In an opening of a patrol robot's front panel, a small door closes the electronics bay and carries two lamps and two push buttons. It must come off quickly and seal against rain. Heights are from the chassis plate, x from the middle.

- Bay wall: flat, with openings from x 24 to 120 on both sides, 6 to 44 high. The lid round it is 260 mm wide up to 40 high, then slopes inward by 42 mm over 66.
- Gasket: 3 mm sponge on the wall, to be squeezed to 2.
- Two thumb screws at x ±77, 51 high, with shoulders 7 mm across and 4 long, which stand on the wall and keep the heads 4 mm from it.
- Plate: 8 mm thick, with slots 22 x 6 mm at x ±100. Their outer edge is 4.2 mm from the wall.
- Fittings: M16, at x ±102 and ±68, 24 high, each with a 22 mm sealing washer.
- 80 a year.

The shoulders keep the screws' heads 4 mm from the wall and the gasket needs 2, so the door is 2 mm thick. 5052 sheet is stiff enough and stays flat: it is laser-cut without a bend, tumbled and powder coated.

Two thumb screws near the top would leave the lower edge free to lift off the sponge. So two tabs, 20 mm wide, reach 4 mm down into the plate's slots. The slots' outer edges are 0.2 mm beyond the door's face and hold that edge in. To take the door off, one undoes two screws, lifts it a little over 4 mm and pulls.

The outline is 260 mm wide and follows the lid's slope up to 73 mm. That covers the openings and leaves 22 mm above the thumb screws. Holes of 7.4 mm pass their shoulders, and four of 16.3 mm take the fittings, with flat metal all round for the washers.

The part in FreeCAD (millimetres):

```python
"""Nose door. x runs from the middle, y up from the ground, with the chassis plate's top at 322, and z outward from the door's inner face."""

import FreeCAD as App
import Part
from FreeCAD import Vector

STEER_Z = 284
HOUSING_FLANGE_Z = (20, 30)
CHASSIS_T = 8
CHASSIS_Z = STEER_Z + HOUSING_FLANGE_Z[1]
DECK_Z = CHASSIS_Z + CHASSIS_T
SHEET = 2
DOOR, LATCH = [(130, 323), (130, 362), (109, 395)], (77, 373)
LATCH_SHOULDER_D = 7
TAB_X = 100
TAB_W = 20
TAB_DEPTH = 4
NOSE_LAMP, RESET_AT, RELEASE_AT = (102, 346), (-68, 346), (68, 346)
SOCKET_HOLE_D = 16.3


def outline(points):
    corners = [Vector(u, v, 0) for u, v in points]
    return Part.Face(Part.makePolygon(corners + corners[:1]))


def both_sides(half):
    return [*half, *((-u, v) for u, v in reversed(half))]


def door_outline():
    """The tabs drop into the chassis plate's slots and hold the lower edge on the gasket."""
    low, tip = DOOR[0][1], DECK_Z - TAB_DEPTH
    tab = [(TAB_X - TAB_W / 2, low), (TAB_X - TAB_W / 2, tip), (TAB_X + TAB_W / 2, tip), (TAB_X + TAB_W / 2, low)]
    return outline(both_sides([*tab, *DOOR]))


def hole(at, radius):
    return Part.makeCylinder(radius, SHEET + 2, Vector(at[0], at[1], -1))


LATCHES = [(side * LATCH[0], LATCH[1]) for side in (-1, 1)]
NOSE_LAMPS = [(side * NOSE_LAMP[0], NOSE_LAMP[1]) for side in (-1, 1)]

door = door_outline().extrude(Vector(0, 0, SHEET))
door = door.makeFillet(1.5, [e for e in door.Edges if e.BoundBox.ZLength > SHEET / 2])

holes = [hole(at, LATCH_SHOULDER_D / 2 + 0.2) for at in LATCHES]
holes += [hole(at, SOCKET_HOLE_D / 2) for at in (*NOSE_LAMPS, RESET_AT, RELEASE_AT)]
door = door.cut(holes)

result = door
Part.show(result)
```
